A robot's back has a large opening under its backpack, with a shell on either side. This piece closes the lower edge between them. Datum: the waist's turning axis, at the height of its bending axis; x forward, y left, z up, in mm.

- The two shells end at y ±57. They are glued to this piece and have walls of 2.5.
- The opening above begins at z 87, the lower edge is at z 32.
- The outside continues the back's curve: x −121 at the bottom, −124 at the top.
- The abdomen's cover turns and tilts just inside, with its top at z 30. Its radius is up to 116 there and up to 119 at z 2.
- The lower edge is to finish in a lip that matches the shells.
- It carries no load except handling while the back is fitted.
- 60 a year.

The glued joints decide this piece. Butted edges of a 2.5 mm wall would give little glue area and nothing to line them up. Each end therefore has a tongue, 1.8 mm thick and about 39 mm high, that reaches 6 mm under the neighbouring shell. A gap of 0.2 mm leaves room for the glue, and the outer faces meet flush.

The band itself is 114 mm wide and 55 mm high, with the same 2.5 mm wall as its neighbours. Its lower edge flares outward by 3 mm over about the last 6 mm. The flare is on the outside only. The inside keeps its line, so the lip takes nothing from the room in which the abdomen's cover turns.

Sintered PA12 suits a curved piece needed only 60 times a year, since it takes no mould and the tongues grow with the wall. It is painted with the shells' light blue.

The model, in FreeCAD:

```python
"""Back hem, drawn in the robot's own frame: the brief's datum lies at x 12, y 0, z 1058."""

import math
import FreeCAD as App
import Part
from FreeCAD import Vector

WALL = 2.5
CHEST_ROWS = [(1090, -109, 137, 138, 2.8), (1115, -110, 138, 140, 2.8), (1200, -116, 138, 148, 3), (1290, -118, 134, 154, 3.2), (1350, -112, 127, 154, 3.2),
              (1388, -96, 118, 146, 3.2), (1410, -78, 104, 118, 2.8), (1425, -56, 94, 78, 2.2), (1438, -44, 87, 65, 2), (1456, -41, 85, 63, 2)]
HEM_ROWS = [(1090, -112, 140, 141, 2.8), (1099, -108, 136, 137, 2.8)]  # the chest's hem flares into a lip


def spline_poles(points, start, end):
    """Poles of the cubic spline that is at points[k] at parameter k, with these derivatives at its ends."""
    last = len(points) - 1
    factors, terms = [0.0], [start]
    for i in range(1, last):
        factor = 1 / (4 - factors[-1])
        terms.append(((points[i + 1] - points[i - 1]) * 3 - terms[-1]) * factor)
        factors.append(factor)
    slopes = [end]
    for factor, term in zip(factors[::-1], terms[::-1]):
        slopes = [term - slopes[0] * factor] + slopes
    after = [p + d * (1 / 3) for p, d in zip(points, slopes)]
    before = [p - d * (1 / 3) for p, d in zip(points, slopes)]
    inner = [after[i] * 2 - before[i + 1] for i in range(1, last)]
    return [points[0], after[0]] + inner + [before[-1], points[-1]]


def section(z, back, front, half, n):
    """The outline across Z at z: from back to front, and half wide on both sides. n: 2 an ellipse, 6 nearly square."""
    x, reach = (back + front) / 2, (front - back) / 2
    fine = []
    for k in range(401):
        t = k * math.pi / 400
        rise = abs(math.sin(t)) ** (2 / n) if 0 < k < 400 else 0
        fine.append(Vector(x + reach * math.copysign(abs(math.cos(t)) ** (2 / n), math.cos(t)), half * rise, z))
    run = [0.0]
    for a, b in zip(fine, fine[1:]):
        run.append(run[-1] + (b - a).Length)
    points, i = [fine[0]], 0
    for k in range(1, 12):
        s = run[-1] * k / 12
        while run[i + 1] <= s:
            i += 1
        points.append(fine[i] + (fine[i + 1] - fine[i]) * ((s - run[i]) / (run[i + 1] - run[i])))
    points.append(fine[-1])

    speed = run[-1] / 12
    poles = spline_poles(points, Vector(0, speed, 0), Vector(0, -speed, 0))
    edges = []
    for side in (poles, [Vector(p.x, -p.y, p.z) for p in reversed(poles)]):
        curve = Part.BSplineCurve()
        curve.buildFromPolesMultsKnots(side, [4] + [1] * 11 + [4], [float(k) for k in range(13)], False, 3)
        edges.append(curve.toShape())
    return Part.Wire(edges)


def even(rows):
    """Rows at even steps, on curves that pass through the given ones and never overshoot them."""
    steps = [math.hypot(b[0] - a[0], max(abs(v - u) for u, v in zip(a[1:4], b[1:4]))) for a, b in zip(rows, rows[1:])]
    rates = [[(v - u) / h for u, v in zip(a, b)] for a, b, h in zip(rows, rows[1:], steps)]
    slopes = [rates[0], *([2 * p * q / (p + q) if p * q > 0 else 0 for p, q in zip(a, b)] for a, b in zip(rates, rates[1:])), rates[-1]]
    out, count = [], min(max(round(sum(steps) / 15), 16), 36)
    for i in range(count):
        s, k = i * sum(steps) / (count - 1), 0
        while k < len(steps) - 1 and s > steps[k]:
            s, k = s - steps[k], k + 1
        t, h = s / steps[k], steps[k]
        out.append([(1 + 2 * t) * (1 - t) ** 2 * a + t * (1 - t) ** 2 * h * p + t * t * (3 - 2 * t) * b + t * t * (t - 1) * h * q
                    for a, b, p, q in zip(rows[k], rows[k + 1], slopes[k], slopes[k + 1])])
    return out


def trunk(rows, wall=0.0):
    """A smooth upright solid through the rows, alike on both sides; with wall, the room inside it, which runs past its open ends."""
    if wall:
        room = []
        for k, r in enumerate(rows):
            a, b = rows[max(k - 1, 0)], rows[min(k + 1, len(rows) - 1)]
            back, front, half = [r[i] + way * wall * math.hypot(1, (b[i] - a[i]) / (b[0] - a[0])) for i, way in ((1, 1), (2, -1), (3, -1))]
            room.append((r[0], back, front, half, r[4]))
        room[0] = (room[0][0] - 1, *room[0][1:])
        room[-1] = (room[-1][0] + 1, *room[-1][1:])
        rows = room
    return Part.makeLoft([section(*r) for r in even(rows)], True, False, False, 8)


def block(x, y, z):
    return Part.makeBox(x[1] - x[0], y[1] - y[0], z[1] - z[0], Vector(x[0], y[0], z[0]))


GLUE_LINE = 0.05
HATCH = 57
LAP, LAP_THICK, LAP_GAP = 6, 2, 0.2  # at each joint one print has a lip that lies under the other

# The back wall between the joints
edge = HATCH - GLUE_LINE / 2
zone = block((-200, -60), (-edge, edge), (1080, 1145 - GLUE_LINE / 2))
outside = trunk(CHEST_ROWS).fuse(trunk(HEM_ROWS))
hem = outside.cut(trunk(CHEST_ROWS, WALL)).common(zone).removeSplitter()

# A strip under the wall: it grows out of the wall inside root, and runs on clear of it inside reach
root_skin = trunk(CHEST_ROWS, WALL / 2)
reach_skin = trunk(CHEST_ROWS, WALL + LAP_GAP)
inner_skin = trunk(CHEST_ROWS, WALL + LAP_THICK)
strips = []
for side in (-1, 1):
    root = block((-200, -60), sorted((side * (HATCH - 0.5), side * (HATCH - LAP))), (1102, 1143))
    reach = block((-199, -61), sorted((side * (HATCH + LAP), side * (HATCH - LAP + 1))), (1103, 1142))
    strips.append(root_skin.common(root).fuse(reach_skin.common(reach)).cut(inner_skin))

result = hem
for strip in strips:
    result = result.fuse(strip)
Part.show(result)
```
